The flight electronics of a camera drone need a cover that shows their status lights and comes off by hand. Heights are from the cover's foot plane, radii from the drone's axis. The electronics, 120 mm across and 50 mm high, stand on a deck 5 mm up; the deck's radius is 77 mm, with four ears that reach 87 mm, and cables rise round its edge. Four rubber grommets with grooves 5.5 mm across and 0.8 mm wide, at 68.8 mm both ways from the axis, hold the cover on pegs. A guard above leaves 103 mm of radius at the foot and 92 mm of height on the axis. Sun, dust and knocks from hands are the duty, and 150 covers are needed yearly.

Clear PETG sheet shows the lights, takes a knock without cracking, and forms well over a simple tool. It must be a UV-stabilised grade, as plain PETG yellows and turns brittle in the sun. At 150 a year forming suits far better than an injection mould of this size.

The wall starts at 92.5 mm radius, which passes the deck's ears and leaves about 14 mm for cables along the round parts of its rim. It leans inward all the way up, so it comes off the tool. Three stepped rings lead into a round crown 84 mm high, 8 mm under the guard. At 60 mm radius there are still 57 mm above the deck, so the electronics fit at their corners too.

The sheet is 1.5 mm thick, because forming thins it. Wall, rings and crown have 1.9 times the area of the opening that they are drawn from (51,100 against 26,900 mm²), so a 0.9 mm sheet would thin to about 0.47 mm on average, and further in places. The 1.5 mm sheet leaves about 0.8 mm on average, and less in places; the model has 0.8 to 0.9 mm there. The flange stays near 1.5 mm and is drawn so. That is too thick for grooves 0.8 mm wide, so the grommets' designer is asked for grooves 1.5 mm wide, still 5.5 mm across; the pegs stay as they are. A flat flange of 102 mm radius is trimmed after forming and drilled with four 5.5 mm holes for the grommets.

CAD program (CadQuery, mm):

```python
"""Dome."""

import math
import cadquery as cq

DOME_T, DOME_FLANGE_R, DOME_PEG = 1.5, 102.0, 68.8  # the flange keeps the sheet's thickness
DOME_WALL_T = 0.8  # what forming leaves of the sheet, on average
DOME_WALL_R, DOME_FOOT_R = 92.5, 1.4
DOME_STEPS = ((89.8, 28.0), (86.2, 35.5), (81.8, 42.0))  # radius and height at each stepped ring
DOME_STEP, DOME_H = 1.2, 84.0
GROMMET_SEAT = 5.5


def dome_body(inset, flange_r=DOME_FLANGE_R):
    """The dome as a solid on its flange's underside, less inset: wall, three stepped rings and a spherical crown."""
    rim = 0 if inset else DOME_T  # the hollow starts at the flange's underside
    rings = [p for r, z in DOME_STEPS for p in ((r - inset, z - inset * 0.6), (r - DOME_STEP - inset * 0.8, z + DOME_STEP / 2 - inset * 0.8))]
    top = DOME_H - inset
    crown_r, crown_h = rings[-1][0], top - rings[-1][1]
    sphere_r = (crown_r**2 + crown_h**2) / (2 * crown_h)
    half = math.atan2(crown_h, crown_r)  # half the crown's angle from the axis
    outline = (
        cq.Workplane("XY")
        .moveTo(0, -1)
        .lineTo(flange_r, -1)
        .lineTo(flange_r, rim)
        .lineTo(DOME_WALL_R - inset, rim)
        .threePointArc((DOME_WALL_R - 0.9 - inset, DOME_STEPS[0][1] / 2), rings[0])
        .polyline(rings[1:], includeCurrent=True)
        .threePointArc((sphere_r * math.sin(half), top - sphere_r * (1 - math.cos(half))), (0, top))
        .close()
    )
    profile = (
        cq.Sketch()
        .face(outline.val())
        .vertices(cq.selectors.NearestToPointSelector((DOME_WALL_R - inset, rim, 0)))
        .fillet(DOME_FOOT_R - DOME_WALL_T + inset)
        .reset()
    )
    return cq.Workplane("XZ").placeSketch(profile).revolve(360, (0, 0, 0), (0, 1, 0))


grommet_seats = (
    cq.Workplane("XY")
    .rarray(2 * DOME_PEG, 2 * DOME_PEG, 2, 2)
    .circle(GROMMET_SEAT / 2)
    .extrude(2 * DOME_T)
)

result = (
    dome_body(0)
    .cut(dome_body(DOME_WALL_T, DOME_FLANGE_R + 1))
    .cut(grommet_seats)
)
```
